The nose and tail arms of a spraying drone fold down through 90 degrees, and this is the fixed side of that joint, 4,000 a year, outdoors in spray. From the pivot axis, with x outboard and z up, the body offers a 40.25 mm bore on an axis at z = 17.5, from its face at x = -11 to beyond x = -79, with M5 screws coming from below at x = -64 and -50; the arm brings a tongue 20.2 mm wide with a 1 mm friction washer on each side, a 6 mm pivot bolt with a 10 mm bush on one side, a lower half shell round a 35 mm tube, and a ring that meets this part at x = 59, and a locking sleeve of 44.1 mm bore slides over the closed joint from x = 15. A rotor 572 mm out lifts with 214 N, and three leads of up to 5.5 mm pass through.

Lift turns the arm upward about a pivot that lies below the tube, with 214 x 0.572 = 122 N m. So I put the stop on top: a half shell, or hood, that reaches out to x = 59, where the arm's ring butts against it. The contact lies 30 to 37 mm above the pivot, which makes 3.3 to 4.1 kN. Over some 220 mm2 of hood, at the shallow grooves round it, that is up to 19 MPa on average, before bending.

The hood is 43.8 mm across, so the sleeve runs over it with 0.3 mm of play, and its wall is about 4 mm. Below it, two cheeks take the tongue and its washers. One cheek is bored 10.1 mm for the bush. The slot between them narrows upward with its draft: with both inner faces equally far from the middle, it would be 22.2 mm wide at the pivot but only 22.0 mm at the cheeks' upper edge, 6 mm higher, and the tongue with its washers measures 22.2 mm. So the inner face of the bored cheek stands 0.4 mm further back. That makes the slot 22.6 mm wide at the pivot and 22.4 mm at the upper edge, which leaves 0.2 mm at the tightest place; the bush slides in its bore and takes up the play.

Inboard, a 40 mm spigot 68 mm long is bonded into the body. It is hollow for the leads, and a keel along its floor gives the two M5 screws enough thread. Die-casting in A380 forms hood, cheeks and spigot at once; only the holes are reamed and tapped.

CAD program (build123d, mm):

```python
"""Stub."""

import math
from functools import cache
from build123d import *

DRAFT = 1
RIB_DRAFT = 0.6
CAST_DRAFT = 1.5
CORE_DRAFT = 3
TUBE_D = 35
END_DROP = 17.5
SPIGOT_D, SPIGOT_BORE, SPIGOT_END, STUB_FACE, STUB_CHEEK, STUB_TIP, STUB_SPLIT = 40, 35, -79, -11, 9.5, 59, 12.5
STUB_SCREWS_X = (-64, -50)
CHEEK_HALF = 20
TONGUE_HALF = 10.1
TONGUE_R = 7.3
END_ROOT_END = 83.4
SPLIT_GAP = 0.1  # under the hood, in the middle plane; the draft opens it to 0.6 at the edges
FRICTION_T = 1
CHEEK_BACK = 0.4  # the bored cheek's inner face stands back, so that tongue and washers pass the drafted slot
FOLD_BUSH_D = 10
THREAD_D = 44
SHELL_D = 43.8
SLEEVE_START = 15


def tan(angle):
    return math.tan(math.radians(angle))


def rect(x0, x1, y0, y1):
    return [(x0, y0), (x1, y0), (x1, y1), (x0, y1)]


def both_sides(half):
    """A right half and its mirror image, as one ring."""
    return [*half, *[(-p[0], *p[1:]) for p in reversed(half) if p[0]]]


def level(points, z):
    return [(x, y, z) for x, y in points]


def outline(points, plane=Plane.XY):
    return plane * Face(Wire.make_polygon(points if area(points) > 0 else points[::-1]))


def area(points):
    return sum(a[0] * b[1] - a[1] * b[0] for a, b in zip(points, [*points[1:], points[0]])) / 2


def inset(points, by):
    """The polygon with every side moved inward."""
    by, moved = math.copysign(1, area(points)) * by, []
    for k, point in enumerate(points):
        a, b, c = Vector(points[k - 1]), Vector(point), Vector(points[(k + 1) % len(points)])
        m, n = (Vector(-way.Y, way.X).normalized() for way in (b - a, c - b))
        corner = b + (m + n) * (by / (1 + m.dot(n)))
        moved.append((corner.X, corner.Y))
    return moved


def faceted(*rings, roof=None):
    """A solid of flat facets through rings of corners; a twisted facet creases outward along a diagonal."""
    rings = [[Vector(p) for p in ring] for ring in rings]
    middle = sum((p for ring in rings for p in ring), Vector()) / sum(map(len, rings))
    facets = [rings[0], *([[Vector(p) for p in facet] for facet in roof] if roof else [rings[-1]])]
    facets += [[low[k - 1], low[k], high[k], high[k - 1]] for low, high in zip(rings, rings[1:]) for k in range(len(low))]
    faces = []
    for facet in facets:
        parts = [facet]
        if len(facet) == 4:
            a, b, c, d = facet
            normal = (b - a).cross(c - a).normalized()
            if abs(twist := normal.dot(d - a)) > 1e-7:
                parts = [[a, b, c], [a, c, d]] if twist * normal.dot(middle - a) > 0 else [[a, b, d], [b, c, d]]
        faces += [Face(Wire.make_polygon(part)) for part in parts]
    return Solid(Shell(faces)).fix()


def drafted(points, z0, z1, draft=DRAFT, plane=Plane.XY):
    """A prism that has the outline at z0 and narrows toward z1; a negative draft widens it."""
    return plane * faceted(level(points, z0), level(inset(points, abs(z1 - z0) * tan(draft)), z1))


def crowned(points, half, draft=RIB_DRAFT, plane=Plane.XY):
    """A prism that is drafted both ways from a parting plane."""
    ends = inset(points, half * tan(draft))
    return plane * faceted(level(ends, -half), level(points, 0), level(ends, half))


def rod(start, end, d, draft=0):
    """A cylinder, or a cone that narrows from d at its start."""
    way = Vector(end) - Vector(start)
    plane = Plane(start, z_dir=way)
    return Solid.make_cone(d / 2, d / 2 - way.length * tan(draft), way.length, plane) if draft else Solid.make_cylinder(d / 2, way.length, plane)


def cut(*solids):
    add(list(solids), mode=Mode.SUBTRACT)


X, Y, Z = (1, 0, 0), (0, 1, 0), (0, 0, 1)
PITCH = {3: 0.5, 4: 0.7, 5: 0.8, 6: 1, 8: 1.25, 10: 1}


def hole(at, along, d, depth, **more):
    return {"at": tuple(at), "along": tuple(along), "d": d, "depth": depth, **more}


def tapped(at, along, size, depth):
    return hole(at, along, size - PITCH[size], depth + 3 * PITCH[size], tap=size, tap_depth=depth)


def drill(holes):
    """Cuts a table of holes; threads stand at their major diameter."""
    tools = []
    for h in holes:
        r, depth = h.get("ream", h["d"]) / 2, h["depth"]
        mouth = [(h["tap"] / 2, -0.5), (h["tap"] / 2, h["tap_depth"]), (r, h["tap_depth"])] if "tap" in h else [(r, -0.5)]
        if "countersink" in h:
            mouth = [(h["countersink"] / 2 + 0.5, -0.5), (r, h["countersink"] / 2 - r)]
        section = [(0, -0.5), *mouth, (r, depth), (0, depth + 0.3 * h["d"])]
        tools.append(Plane(h["at"], z_dir=h["along"]) * Solid.revolve(outline(section, Plane.XZ), 360, Axis.Z))
    cut(*tools)


def along_x(x0, x1, d, y=0, z=0, draft=0):
    return rod((x0, y, z), (x1, y, z), d, draft)


def stub_bore():
    """A keel along its floor takes the threads of the two screws."""
    keel = drafted(both_sides([(9, -4), (4.5, 5.5)]), SPIGOT_END - 1, STUB_CHEEK + 3, -1.1, Plane.YZ)
    return along_x(SPIGOT_END - 1, STUB_CHEEK + 2, SPIGOT_BORE, 0, END_DROP, 1.1) - keel


def stub_channel():
    """The room under the stub's hood, into which the arm swings up."""
    r = TUBE_D / 2 + 0.2
    skirt = [(-r + 0.02, END_DROP + 0.8), (-r - 1.5, -12), (r + 1.5, -12), (r - 0.02, END_DROP + 0.8)]
    hood = along_x(0, STUB_TIP + 1, 2 * r, 0, END_DROP) + Solid.extrude(outline(skirt, Plane.YZ), (STUB_TIP + 1, 0, 0))
    hood &= drafted(rect(STUB_CHEEK, 2 * STUB_TIP, -30, 30), -12, 40, CAST_DRAFT)
    return hood + drafted(rect(-TONGUE_R - 0.05, 20, 0.15 - TONGUE_HALF - FRICTION_T - CHEEK_BACK, TONGUE_HALF + FRICTION_T - 0.15), TONGUE_R + 1, -12, -DRAFT)


def end_root_room():
    """The arm root's share of the closed joint. Under thrust its ring butts on the tip of the stub's hood, and its half shell stays clear of the hood's edges."""
    side = [(SLEEVE_START - 2, -10), (END_ROOT_END + 2, -10), (END_ROOT_END + 2, 45), (STUB_TIP, 45), (STUB_TIP, STUB_SPLIT - SPLIT_GAP), (SLEEVE_START - 2, STUB_SPLIT - SPLIT_GAP)]
    return crowned(side, 25, CAST_DRAFT, Plane.XZ)


@cache
def stub_casting():
    half = SHELL_D / 2
    side = [(STUB_FACE, END_DROP), (STUB_FACE + 0.5, -9), (3, -9), (STUB_CHEEK - 1, -3), (STUB_CHEEK - 0.5, STUB_SPLIT), (STUB_TIP + 1, STUB_SPLIT), (STUB_TIP + 1, 45), (STUB_FACE + 0.5, 45)]
    with BuildPart() as stub:
        add([along_x(STUB_FACE, STUB_TIP + 1, 2 * half, 0, END_DROP), drafted(rect(-20, STUB_CHEEK - 0.2, -CHEEK_HALF, CHEEK_HALF), END_DROP, -10, CAST_DRAFT)])
        extrude(outline(side, Plane.XZ), 30, both=True, mode=Mode.INTERSECT)
        for x in (34, 42, 50):
            revolve(outline([(x - 2, half + 0.1), (x - 1, half - 1), (x + 1, half - 1), (x + 2, half + 0.1)], Plane.XY.offset(END_DROP)), Axis((0, 0, END_DROP), X), mode=Mode.SUBTRACT)
        revolve(outline([(STUB_FACE + 1, 0), (STUB_FACE + 1, SPIGOT_D / 2), (SPIGOT_END + 2, SPIGOT_D / 2), (SPIGOT_END, SPIGOT_D / 2 - 0.7), (SPIGOT_END, 0)], Plane.XY.offset(END_DROP)), Axis((0, 0, END_DROP), X))
        cut(stub_bore(), stub_channel(), end_root_room())
        cut(*[drafted(rect(x - 1.4, x + 1.4, side * 18, side * 25), END_DROP + 6, 45, -CORE_DRAFT) for x in (-6, 0, 6) for side in (1, -1)])
    return stub.part


END_PIN_D = 6
STUB_HOLES = [hole((0, -THREAD_D / 2, 0), Y, END_PIN_D - 0.2, THREAD_D + 2, ream=END_PIN_D + 0.03), hole((0, -THREAD_D / 2, 0), Y, FOLD_BUSH_D - 0.2, 14, ream=FOLD_BUSH_D + 0.1),
              *[tapped((x, 0, END_DROP - SPIGOT_D / 2), Z, 5, 11) for x in STUB_SCREWS_X]]
blank = stub_casting()
holes = STUB_HOLES

with BuildPart() as piece:
    add(blank)
    drill(holes)

result = piece.part
```
